- A fixed guard over the toothed belt that drives a small conveyor. Fingers must be kept out, removal must need a tool, and no screw may get lost.
- Datum: the drive roller's axis on the outer face of the conveyor's side plate; y along the line, z up.
- Pulleys: 18 mm across their flanges, at (0, 0) and (45.6, −45.6), standing 16 mm out from the plate.
- The plate behind covers y −11.5 to 78 and z −80 to 11.5.
- Two hexagon posts, 20 mm long with M4 threads, at (12, −45) and (62, 0).
- Cartons overhang sideways above z = 12.5. A weighing conveyor that mustn't be touched begins at y = −14.5.
- Outward, 40 mm is free.
- Wiped damp, indoors; 60 a year.

This is a shallow pan of 1 mm stainless, laser cut and folded on four sides, 89.5 × 91.5 mm and 21.5 mm deep. It matches the plate's outline, so its rim closes against the plate all round.

Its top edge is 1 mm below the belt plane, so overhanging cartons pass. Its end stays 3 mm from the weighing conveyor. Inside, 1.5 mm remains round the drive pulley's flange and 4.5 mm in front of the pulleys.

The folds stop short at the corners and leave openings of about 1.4 mm, too small for a finger, so nothing needs welding.

Two 4.5 mm holes take M4 socket screws into the posts. The depth includes 0.5 mm for a retaining washer behind the sheet on each screw. The washers keep the screws in the cover when it comes off.

The part in FreeCAD (millimetres):

```python
"""Infeed drive cover.

Its x lies along the line (the brief's y), its y upright (the brief's z), and its z points toward the side plate.
The origin is the middle of the cover's outer face: 21.5 mm out from the plate, at (33.25, -34.25) in the brief's y and z.
"""

import FreeCAD as App
import Part
from FreeCAD import Vector
from math import cos, radians, sin

NOSE = 11.5
COVER_T = 1
RETAINER_T = 0.5

INFEED_COVER = (-NOSE, 78, -80, NOSE)
INFEED_DEPTH = 20
INFEED_POSTS = [(12, -45), (62, 0)]
CLEARANCE = {3: 3.4, 4: 4.5, 5: 5.5, 6: 6.6, 8: 9, 16: 17}
Z = Vector(0, 0, 1)


def drill(shape, spots, into, d, depth):
    return shape.cut([Part.makeCylinder(d / 2, depth, p, into) for p in spots])


def channel(half, height, t, r, length):
    """A folded U with its back on z = 0, running along y and centred on it."""
    bend = half - t - r

    def at(x, z):
        return Vector(x, -length / 2, z)

    def corner(side, radius, angle):
        a = radians(angle)
        return at(side * (bend + radius * cos(a)), r + t - radius * sin(a))

    def line(a, b):
        return Part.LineSegment(a, b).toShape()

    def arc(side, radius, start, end):
        return Part.Arc(corner(side, radius, start), corner(side, radius, 45), corner(side, radius, end)).toShape()

    edges = [
        line(at(-half, height), corner(-1, r + t, 0)),
        arc(-1, r + t, 0, 90),
        line(corner(-1, r + t, 90), corner(1, r + t, 90)),
        arc(1, r + t, 90, 0),
        line(corner(1, r + t, 0), at(half, height)),
        line(at(half, height), at(half - t, height)),
        line(at(half - t, height), corner(1, r, 0)),
        arc(1, r, 0, 90),
        line(corner(1, r, 90), corner(-1, r, 90)),
        arc(-1, r, 90, 0),
        line(corner(-1, r, 0), at(t - half, height)),
        line(at(t - half, height), at(-half, height)),
    ]
    return Part.Face(Part.Wire(edges)).extrude(Vector(0, length, 0))


def pan(length, width, height, t):
    """A folded pan with its back on z = 0."""
    along_y = channel(length / 2, height, t, t, width - 4 * t)
    along_x = channel(width / 2, height, t, t, length - 4 * t)
    along_x.rotate(Vector(0, 0, 0), Z, 90)
    return along_y.fuse(along_x).removeSplitter()


y0, y1, z0, z1 = INFEED_COVER
cover_middle = ((y0 + y1) / 2, (z0 + z1) / 2)

cover = pan(y1 - y0, z1 - z0, INFEED_DEPTH + RETAINER_T + COVER_T, COVER_T)
cover = drill(cover, [Vector(y - cover_middle[0], z - cover_middle[1], 0) for y, z in INFEED_POSTS], Z, CLEARANCE[4], COVER_T)

result = cover
Part.show(result)
```
